Each pole of a toggle switch has a blade that rocks like a seesaw and carries 20 A from its middle to one end or the other. Datum: the rocking line at mid-length, x along the blade, z up.

It rocks 18° each way on ridges in two 0.5 mm cheeks, 4.8 mm apart inside; the notches above the ridges are 2.4 mm wide. Fixed contacts, 4.0 mm across, have flat tops at z −2.1, x ±9.6. Bought contacts go on the blade: 1.5 mm shank, head 3.5 × 0.8 mm, domed to R8.

A greased nib of 0.6 mm radius presses from above with 6 N. It swings 12.5° each way from a pivot at z 17.2, and must tend to slide outward against friction up to 0.3. The chamber allows x ±12 and a width of 6.1 mm. 500,000 a year, two per switch.

Current and a definite slope for the nib settle this part. I stamp it from 1.0 mm copper, 4.5 mm wide, which carries 20 / 4.5 = 4.4 A/mm² along the arms and 20 / 3.4 = 5.9 A/mm² through the two ears, and silver-plate it for the rocking joint.

Straight arms would lie at 18° when rocked. With the nib's 12.5° swing that makes a 30.5° ramp at rest, and a heavy start for the finger. So I bow the middle, R16 on top, and raise both arms 12°. The shut arm then falls only 6° and the ramp is 18.5°. Its tangent is 0.33, just over the friction. The blade is also thicker than the nib's radius, so the nib has no stable rest on it when level.

Two ears, 1.7 mm long and 5.8 mm across, sit in the notches and stop the blade creeping lengthwise. The body has 0.15 mm a side between the cheeks. Overall length is 22 mm, with ends rounded 1.5 mm and a 1.7 mm hole in each arm for its contact.

CAD program (OpenSCAD, mm):

```openscad
// Blade. Origin on the line that it rocks on. It is bowed in the middle, and its arms are straight.

$fn = 96;

BLADE_L = 22;
BLADE_W = 4.5;
BLADE_T = 1;
BLADE_CORNER = 1.5;
BLADE_R = 16;
BLADE_VEE = 12;
EAR_W = 1.7;
EAR_CORNER = 0.4;
CRADLE_W = 5.8;
BUTTON_X = 5.3;
BUTTON_D = 1.5;
RIVET_PLAY = 0.2;

BOW_STEPS = 12; // facets in each half of the bow

BEND_R = BLADE_R + BLADE_T;

apex = BEND_R - BEND_R / cos(BLADE_VEE);
rise = apex + BLADE_L * tan(BLADE_VEE);
top = rise + BLADE_T / cos(BLADE_VEE);

// Arc of the bow between the arms; dir is 1 towards +x, -1 towards -x
function bow(r, dir) = [
    for (i = [-BOW_STEPS : BOW_STEPS])
        let (a = dir * BLADE_VEE * i / BOW_STEPS)
        [r * sin(a), BEND_R - r * cos(a)]
];

module rounded_rect(size, r) {
    offset(r = r) offset(delta = -r) square(size, center = true);
}

module strip() {
    rotate([90, 0, 0])
        linear_extrude(height = 2 * CRADLE_W, center = true)
            polygon(concat(
                [[-BLADE_L, rise]],
                bow(BEND_R, 1),
                [[BLADE_L, rise], [BLADE_L, top]],
                bow(BLADE_R, -1),
                [[-BLADE_L, top]]
            ));
}

module ears() {
    rounded_rect([EAR_W, CRADLE_W], EAR_CORNER);
}

module outline() {
    linear_extrude(height = 2 * BLADE_L, center = true) {
        rounded_rect([BLADE_L, BLADE_W], BLADE_CORNER);
        ears();
    }
}

module rivet_hole(end) {
    translate([0, 0, BEND_R])
        rotate([0, -end * BLADE_VEE, 0])
            translate([end * BUTTON_X, 0, -BEND_R])
                cylinder(d = BUTTON_D + RIVET_PLAY, h = 3 * BLADE_T, center = true);
}

module blade() {
    difference() {
        intersection() {
            strip();
            outline();
        }
        for (end = [-1, 1])
            rivet_hole(end);
    }
}

blade();
```
